Seal needed between a connector box and the flat on a motor's housing, to IP65, with machine oil and lint outside and up to 100 °C at the joint. The box's foot is 41.1 mm square. From its middle a pad 33 mm square, with corners of 6.5 mm radius, stands 0.8 mm proud and rests metal to metal on the housing, so the gap around it is always 0.8 mm. The flat below measures 42 x 46 mm. All screws and wires pass inside the pad. The seal is stuck to the box beforehand and goes on with it, so it has to find its own place round the pad. We need 10,000 a year.

With the gap fixed at 0.8 mm, the thickness follows: 1 mm sheet is squeezed by a fifth, enough to seal without forcing the box off its pad. The oil makes it nitrile.

It is a plain square frame, cut on a steel-rule die. The outside is 41 mm, so it ends level with the foot and doesn't bulge far into view. The window is 34 mm with the pad's own 6.5 mm corners, which leaves half a millimetre all round: close enough for the pad to centre it, loose enough that no rubber gets under the metal and lifts it. That gives a sealing band 3.5 mm wide on each side. As no screw passes through it, there are no holes to leak.

The part in build123d (millimetres):

```python
"""Pedestal gasket."""

from build123d import *

GASKET = 1
PEDESTAL_W = 42
PEDESTAL_CORNER = 2.5
PEDESTAL_PAD = 33
PAD_CORNER = 6.5
PAD_PLAY = 1
PEDESTAL_GASKET, PEDESTAL_WINDOW = (PEDESTAL_W - 1, PEDESTAL_W - 1, PEDESTAL_CORNER), (PEDESTAL_PAD + PAD_PLAY, PEDESTAL_PAD + PAD_PLAY, PAD_CORNER)

with BuildPart() as frame:
    with BuildSketch():
        RectangleRounded(*PEDESTAL_GASKET)
        RectangleRounded(*PEDESTAL_WINDOW, mode=Mode.SUBTRACT)
    extrude(amount=GASKET)

result = frame.part
```
